- Underside of a robot cleaner's hollow bin lid; carries the filter, seals the bin, keeps the lid shut.
- Datum: z = 0 on its sealing face, y rearward from its front edge, x from its middle.
- Outline: 208 mm wide, rear arc of 152 mm radius about y −68, rear notch from x ±26 at y 58.3 to ±43 at y 92.
- Bin: a 3.2 mm gasket round the rim pushes up, with about 10 N at the notch.
- Bin's nib: x 19.6, 4.8 mm wide, undercut at z −16, 1.6 mm out from the notch's front edge. Freed by a finger.
- Filter: 140 × 40 mm, centred at y 28.5, 3.5 mm gasket. Its tray's two clips, 12 mm wide at the foot and 10.6 mm at the plate, stand at x ±71.4 to 72.9, barbs to 73.5, hooking at z 2.2.
- Upper shell: 1.8 mm walls on this outline; its outlet, x −10 to 60, needs a solid edge up to z 4.1. Its hinge knuckles' roots fill the front corners from x ±99.5 outward, to y 3.5. A 3 mm post, with its gate at the foot, stands on the plate at x 0, y 28.5. Walls round the clips' slots shut them off from the clean air.
- 50,000 a year.

Most of this is a flat plate, 2.1 mm thick, so that the filter tray's clips hook over its top with 0.1 mm to spare. Two windows of 64.5 × 33 mm pass the air, just inside the filter's gasket. The 4 mm bar between them stiffens the plate.

On top, a tongue 1.2 mm high runs inside the shell's walls and places it for welding. At the outlet a sill rises to z 4.1, so the duct's gasket finds a land all round.

The catch is part of the plate: a loop 11.4 mm wide, with two legs 2 mm thick and 2.9 mm wide, 2.6 mm at the root, hanging in the notch. It must spring about 0.8 mm to pass the nib. Over 16 mm that strains the legs by 1.5 × 2 × 0.8 / 16² = 0.9 %, which ABS stands many times, and takes about 5 N. The gasket's 10 N at the notch pulls on the bar between the legs, 0.7 mm forward of their middle. That is 10 / (2 × 2.9 × 2) = 0.9 MPa of pull and 10 × 0.7 × 6 / (2 × 2.9 × 2²) = 1.8 MPa of bending, under 3 MPa in all, which is little for ABS. A tab at its foot takes the finger. The loop is open above, so the mould needs no slide.

CAD program (build123d, mm):

```python
"""Lid floor, drawn where it sits in the robot: the brief's datum lies at x 0, y 68, z 57.4."""

import functools
import math
from build123d import *

WALL = 2.0
THIN = 1.5
DRAFT, DEEP_DRAFT, SHUT_DRAFT = 1.0, 0.6, 3  # the last on edges where one half of the mould shuts on the other
GAP = 0.3
SLIP = 0.1
SQUEEZED = 1.4
GATE_RELIEF = 0.6  # room for a gate's vestige in the piece that faces it
BODY_R = 152
SPLIT_Z = 54
PORT_W = 70
DUCT_X = 25
DUCT_Z = 60
BIN_X = 104
BIN_Y = 68
RAIL_Z = SPLIT_Z
RIM_Z = RAIL_Z + WALL
TRAY_Z = RIM_Z + SQUEEZED
LID_Z = RIM_Z + 3.5
NOTCH = [(-26, 126.3), (26, 126.3), (43, 160), (-43, 160)]
HINGE_Y = 67.5
HINGE_R = 4
KNUCKLE_X = 101
CLASP_X = 19.6
CLASP_W = 11.4
CLASP_LEG = 3
CLASP_T = 2
CLASP_Z = 41.4
CLASP_Y, CLASP_LEAN = NOTCH[0][1] + SLIP, 0.8  # its foot stands this much further out than its root
FILTER_W, FILTER_L, FILTER_T, FILTER_Y, MESH_T = 140, 40, 10, 96.5, 0.5
FILTER_SEAT = TRAY_Z - SQUEEZED - FILTER_T - MESH_T
CLIP_X, CLIP_W, CLIP_BARB = FILTER_W / 2 + 2.9, 12, 0.6  # the filter frame's clips


def lean(height, draft=DRAFT):
    return height * math.tan(math.radians(draft))


def disc(r, *at):
    with BuildSketch() as s:
        with Locations(*(at or [(0, 0)])):
            Circle(r)
    return s.sketch


def poly(*corners):
    """A polygon; a corner's third number is its radius."""
    with BuildSketch() as s:
        turn = sum(a[0] * b[1] - b[0] * a[1] for a, b in zip(corners, corners[1:] + corners[:1]))
        Polygon(*[c[:2] for c in corners[:: 1 if turn > 0 else -1]], align=None)
        for c in corners:
            if len(c) > 2 and c[2]:
                fillet(s.vertices().sort_by_distance((*c[:2], 0))[0], c[2])
    return s.sketch


def rect(x0, x1, y0, y1, r=0):
    return poly((x0, y0, r), (x1, y0, r), (x1, y1, r), (x0, y1, r))


def oblong(w, l, r=0, at=(0, 0)):
    return rect(at[0] - w / 2, at[0] + w / 2, at[1] - l / 2, at[1] + l / 2, r)


def grown(sketch, by):
    with BuildSketch() as s:
        add(sketch)
        if by:
            offset(amount=by, kind=Kind.INTERSECTION)
    return s.sketch


def flipped(sketch):
    with BuildSketch() as s:
        add(sketch)
        mirror(about=Plane.YZ, mode=Mode.REPLACE)
    return s.sketch


def both(sketch):
    return sketch + flipped(sketch)


def prism(sketch, z0, z1, draft=DRAFT):
    """The sketch drawn from z0 to z1, narrowing on its way by the draft."""
    way, solids = Vector(0, 0, z1 - z0), []
    for face in (Pos(0, 0, z0) * sketch).faces():
        solid = Solid.extrude(face, way)
        sides = [f for f in solid.faces() if abs(f.normal_at().Z) < 0.5]
        solids.append(solid.draft(sides, Plane((0, 0, z0), z_dir=way), draft) if draft else solid)
    return Part(solids)


def pad(sketch, z0, z1, draft=DRAFT):
    add(prism(sketch, z0, z1, draft))


def pocket(sketch, z0, z1, draft=DRAFT):
    add(prism(sketch, z0, z1, draft), mode=Mode.SUBTRACT)


def along_x(sketch, x0, x1, draft=0):
    """A sketch in (y, z) drawn along x."""
    return Plane.YZ * prism(sketch, x0, x1, draft)


@functools.cache
def bin_plan(t):
    return disc(BODY_R - t) & rect(-BIN_X + t, BIN_X - t, BIN_Y + t, 160, 3 - t / 2)


def rim_plan(t):
    return bin_plan(t) - grown(poly(*NOTCH), t)


def clip_slots(t):
    half = CLIP_W / 2 - lean(TRAY_Z - FILTER_SEAT, SHUT_DRAFT) + GAP + t
    return both(rect(CLIP_X - THIN - CLIP_BARB - 0.2 - t, CLIP_X + SLIP + t, FILTER_Y - half, FILTER_Y + half))


def knuckle_roots(t):
    return both(rect(KNUCKLE_X - 1.5 - t, BIN_X, BIN_Y, HINGE_Y + HINGE_R + t))


def clasp():
    """A loop that hangs in the bin's rear recess and springs over the nib there. A finger under its tab frees it."""
    y, toe, foot = CLASP_Y, CLASP_Y + CLASP_LEAN, CLASP_Z - 4
    out = toe + CLASP_T
    side = poly((y - 1, LID_Z), (y - 1, TRAY_Z), (y - SLIP, TRAY_Z), (toe + SLIP, foot + 1.5), (toe + 1.5, foot - 1), (out + 4, foot - 3), (out + 4, foot - 1.4), (out + 0.15, foot + 1.4), (y + CLASP_T - 0.15, LID_Z))
    window = prism(oblong(CLASP_W - 2 * CLASP_LEG, 6, 0, (CLASP_X, y + 3 - SLIP)), CLASP_Z, LID_Z + 1, -DEEP_DRAFT)
    return (along_x(side, 0, 40) & prism(oblong(CLASP_W, 20, 0, (CLASP_X, y)), foot - 3, LID_Z, DEEP_DRAFT)) - window


with BuildPart() as floor:
    pad(rim_plan(0), TRAY_Z, LID_Z, 0)
    pad(oblong(PORT_W + 0.9, 1.8, 0, (DUCT_X, BIN_Y + 0.9)), LID_Z, DUCT_Z + THIN)  # the outlet's sill, a land for the port's gasket
    pad(rim_plan(1.8 + SLIP) - rim_plan(3.1) - knuckle_roots(SLIP) - oblong(PORT_W + 4, 10, 0, (DUCT_X, BIN_Y)), LID_Z, LID_Z + 1.2)  # a tongue that locates the lid for welding
    add(clasp())
    pocket(disc(1.15, (0, FILTER_Y)), LID_Z, LID_Z - GATE_RELIEF, 0)  # under the gate in the lid's post
    pocket(both(rect(2, FILTER_W / 2 - 3.5, FILTER_Y - FILTER_L / 2 + 3.5, FILTER_Y + FILTER_L / 2 - 3.5, 1)) + clip_slots(0), TRAY_Z, LID_Z, 0)

result = floor.part
```
